This cap closes the gear housing of a robot's wrist joint and carries the gear's input shaft. Datum: the housing's outer face, distances outward.

The housing is 79 across, with a pilot of 62.96 standing 2.8 high, and twelve M3 screws on 73 pass through both. Inside, a ring of screw heads reaches 59.5 across and 2.5 high, and a spinning hub of 18.8 ends at 4.1. The shaft runs in two 688-2RS bearings (8 × 16 × 5), sealed on both sides; the inner one starts at 5.1. A snap ring for a 16 mm bore, 1 thick, is available.

A pulley sits on the shaft outside. Its belt, 9 wide, has its middle at 15.35 and pulls sideways; the pulley's teeth start at 10.4, and it can be hollow up to 28 mm. The shaft turns at up to 3000 rpm. Grease must stay in. 300 a year.

The belt's pull should land on a bearing and not on an overhanging shaft. So the cap grows a nose, 26 mm across, that reaches 16.2 mm out and into the hollow pulley with 1 mm round it. The second bearing then spans 11.2 to 16.2, right under the belt's middle.

One snap ring between the bearings locates both outer rings: the inner bearing comes up to it from inside, the outer one from outside. Its groove is 16.6 across and 1.1 wide.

The flange is 79 across and 6 thick. With M3 heads on it, it stays 1.4 mm short of the pulley's teeth. The 63 mm bore goes 3 mm deep, so it clears the screw heads inside, and a rebate of 67 by 1.2 at its mouth takes a 1.5 mm O-ring against the grease. It is turned from 6061 bar, with pilot and bearing bore cut in one chucking, so that the shaft runs true to the gear.

CAD program (OpenSCAD, mm):

```openscad
// J5 cap. It shuts J5's housing, and its two bearings carry the input shaft.
//
// z = 0 is the wrist's centre, and +z points outward. The brief's datum, the housing's outer face, is at z = 53.5.

$fn = 96;
eps = 0.01;

CLEAR = 3.4;
LEAD = 0.8;
REBATE_W = 2;
REBATE_DEPTH = 1.2;
SPLINE_W = 6.5;
GENERATOR_HUB = 18.8;
GENERATOR_L = 11.1;
B688 = [8, 16, 5];
BELT_FLOOR = 50;
CHEEK_FLANGE = 79;
CHEEK_FT = 9.5;
CHEEK_PCD = 73;
CHEEK_SCREWS = 12;
RING_D = 16.6;
RING_SLOT = 1.1;
J5_SEAT = 46.5;
CAP_JOINT = 53.5;
CAP_PILOT = 63;
CAP_NOSE = 26;
CAP_FLOOR = J5_SEAT + SPLINE_W + 3.5;
CAP_TOP = BELT_FLOOR + CHEEK_FT;
J5_COLLAR = J5_SEAT + GENERATOR_L;
J5_BEARINGS = [J5_COLLAR + 1, J5_COLLAR + 1 + B688[2] + RING_SLOT];
CAP_END = J5_BEARINGS[1] + B688[2];

groove = J5_BEARINGS[0] + B688[2];

J5_CAP_PROFILE = [
    // A bore with the rebate for an O-ring
    [CAP_PILOT / 2 + REBATE_W, CAP_JOINT],
    [CAP_PILOT / 2 + REBATE_W, CAP_JOINT + REBATE_DEPTH],
    [CAP_PILOT / 2 + LEAD / 2, CAP_JOINT + REBATE_DEPTH],
    [CAP_PILOT / 2, CAP_JOINT + REBATE_DEPTH + LEAD / 2],
    [CAP_PILOT / 2, CAP_FLOOR],
    [GENERATOR_HUB / 2 + 1, CAP_FLOOR],
    [GENERATOR_HUB / 2 + 1, J5_COLLAR + 0.5],
    // The bore for 688 bearings, with the groove for a snap ring
    [B688[1] / 2 + 0.3, J5_COLLAR + 0.5],
    [B688[1] / 2, J5_COLLAR + 0.8],
    [B688[1] / 2, groove],
    [RING_D / 2, groove],
    [RING_D / 2, groove + RING_SLOT],
    [B688[1] / 2, groove + RING_SLOT],
    [B688[1] / 2, CAP_END - 0.5],
    [B688[1] / 2 + 0.5, CAP_END],
    // The nose
    [CAP_NOSE / 2 - 0.5, CAP_END],
    [CAP_NOSE / 2, CAP_END - 0.5],
    [CAP_NOSE / 2, CAP_TOP],
    // The flange
    [CHEEK_FLANGE / 2 - 0.5, CAP_TOP],
    [CHEEK_FLANGE / 2, CAP_TOP - 0.5],
    [CHEEK_FLANGE / 2, CAP_JOINT + 0.3],
    [CHEEK_FLANGE / 2 - 0.3, CAP_JOINT]
];

module ring(count, pcd) {
    for (k = [0 : count - 1])
        rotate([0, 0, (180 + 360 * k) / count])
            translate([pcd / 2, 0, 0])
                children();
}

module cap_holes() {
    ring(CHEEK_SCREWS, CHEEK_PCD)
        translate([0, 0, CAP_JOINT - 0.3])
            cylinder(d = CLEAR, h = CAP_TOP - CAP_JOINT + 0.3 + eps);
}

difference() {
    rotate_extrude($fn = 192)
        polygon(J5_CAP_PROFILE);
    cap_holes();
}
```
